Gas enters a vacuum pump through this pipe, which runs from the customer's hose through the oil case into the pump block. Heights are from the block's top.

1. Hose: 20 mm bore, with at least 35 mm of grip, pushed on by hand.
2. Block: a 16 mm socket, 10 mm deep, sealed by a 12.5 × 2 O-ring. The pipe mustn't bear on its floor.
3. Case: a 17.5 mm hole under a 25 mm recess, whose floor is at 38.5 mm and top at 41.5 mm. A 19 × 2 O-ring seals here.
4. A flat flange with a 20.3 mm hole, 3 mm thick, is screwed down on the case to hold the pipe.
5. A 15.7 mm mesh disc, 0.5 mm thick, is removable for rinsing, under a 16 × 1 DIN 472 circlip.
6. The bore sees vacuum and water vapour.
7. 3,000 a year.

Every feature is round, so the pipe is turned from both ends of one bar, with no joint to leak. Electroless nickel plating, which coats the steel right through the bore as electroplating would not, keeps rust out of the vacuum.

It is 99 mm long. The 15.9 mm foot enters the socket by 9 mm, 1 mm clear of its floor, with the O-ring in a groove. A 24 mm collar, 1.5 mm thick, lies flush in the recess under the flange, and squeezes the upper O-ring from 2 to 1.5 mm. A 19 mm step below the collar centres that ring. It stands 0.3 mm off the recess's floor, and so stops the pipe when a hose is pushed on.

The 20 mm nipple rises 45.5 mm above the flange, with a tapered end and three shallow grooves for the hose. The 10 mm bore widens to 13 mm at the top, then to a 16 mm seat, 5 mm deep, for the mesh and its circlip.

The model, in CadQuery:

```python
"""Inlet pipe.

The pipe stands on z = 0, which is 9 mm below the block's top.
AXIS, CASE_Z, TUBE_Z, INLET_TOP and seat() are heights above the bench, where the block's top is at 140.
"""

import cadquery as cq

AXIS = 106  # height of the shaft
LEAD = 0.5  # lead-in chamfer
GASKET_SHUT = 0.8
CASE_Z = 118.5
CASE_FRONT = -134
CASE_L = -CASE_FRONT - GASKET_SHUT
CASE_REAR, CASE_NOSE = (49.5, 44.5, 64.5, 64.5, 50), (48, 43, 60.5, 60.5, 49)
FILL, BALLAST, SEPARATOR, INLET = (-106, 28), (-95, -22), (-60.5, -19), (-25, 21)
SEAT_D = {FILL: 26, BALLAST: 22, SEPARATOR: 49, INLET: 29}
COLLAR_D, NECK_D = {BALLAST: 14, INLET: 24}, {BALLAST: 12, INLET: 20}  # the inlet takes a 20 mm vacuum hose
COLLAR_T = 1.5
CUP_RING = (19, 2)
STACK_TOP = 34
INLET_SOCKET = 16
INLET_BORE = 10
SOCKET_L = 9
TUBE_Z, INLET_TOP = AXIS + STACK_TOP - SOCKET_L, 230
NIPPLE_BORE, SCREEN_SEAT, SCREEN_DEPTH, SCREEN_T = 13, 16, 5, 0.5
CLIP_D = 16.8
CLIP_GROOVE = 1.1
GROOVE = {1.5: (1.15, 2), 2: (1.55, 2.65)}  # O-ring cord: depth under the bore, width
GROOVE_Z = 4


def groove(root_d, z, width):
    return (
        cq.Workplane("XY", origin=(0, 0, z - width / 2))
        .circle(root_d / 2 + 4)
        .circle(root_d / 2)
        .extrude(width)
    )


def ring_groove(bore, cord, z):
    return bore - 2 * GROOVE[cord][0], z, GROOVE[cord][1]


def seat(fitting):
    """Height of a fitting's spot face in the sloping top of the case."""
    run = fitting[0] - SEAT_D[fitting] / 2 - CASE_FRONT
    return round(CASE_Z + CASE_NOSE[2] + (CASE_REAR[2] - CASE_NOSE[2]) * run / CASE_L - 0.3, 1)


def tube_foot(socket, length):
    r = socket / 2 - 0.05
    return [(r - LEAD, 0), (r, 1), (r, length)]


INLET_L, NIPPLE_R, COLLAR_Z = INLET_TOP - TUBE_Z, NECK_D[INLET] / 2, seat(INLET) - COLLAR_T - TUBE_Z
STEP_Z, CLIP_Z = COLLAR_Z - 1.2, INLET_L - SCREEN_DEPTH + SCREEN_T  # the step centres the O-ring, and stops the push of a hose
INLET_PIPE = [*tube_foot(INLET_SOCKET, STEP_Z), (CUP_RING[0] / 2, STEP_Z), (CUP_RING[0] / 2, COLLAR_Z), (COLLAR_D[INLET] / 2, COLLAR_Z),
              (COLLAR_D[INLET] / 2, COLLAR_Z + COLLAR_T), (NIPPLE_R, COLLAR_Z + COLLAR_T), (NIPPLE_R, INLET_L - 3), (NIPPLE_R - 1, INLET_L)]
HOSE_GROOVES = [(NECK_D[INLET] - 1.5, INLET_L - z, 2.65) for z in (8, 15, 22)]

pipe = (
    cq.Workplane("XZ")
    .polyline([(0, 0), *INLET_PIPE, (0, INLET_L)])
    .close()
    .revolve(360, (0, 0), (0, 1))
)
for cut in (ring_groove(INLET_SOCKET, 2, GROOVE_Z), *HOSE_GROOVES):
    pipe = pipe.cut(groove(*cut))

pipe = (
    pipe.faces(">Z").workplane(origin=(0, 0, 0))
    .hole(INLET_BORE)
    .faces(">Z").workplane(origin=(0, 0, 0))
    .cboreHole(NIPPLE_BORE, SCREEN_SEAT, SCREEN_DEPTH, INLET_L / 2)
    .cut(cq.Workplane("XY", origin=(0, 0, CLIP_Z)).circle(CLIP_D / 2).extrude(CLIP_GROOVE))
)

result = pipe
```
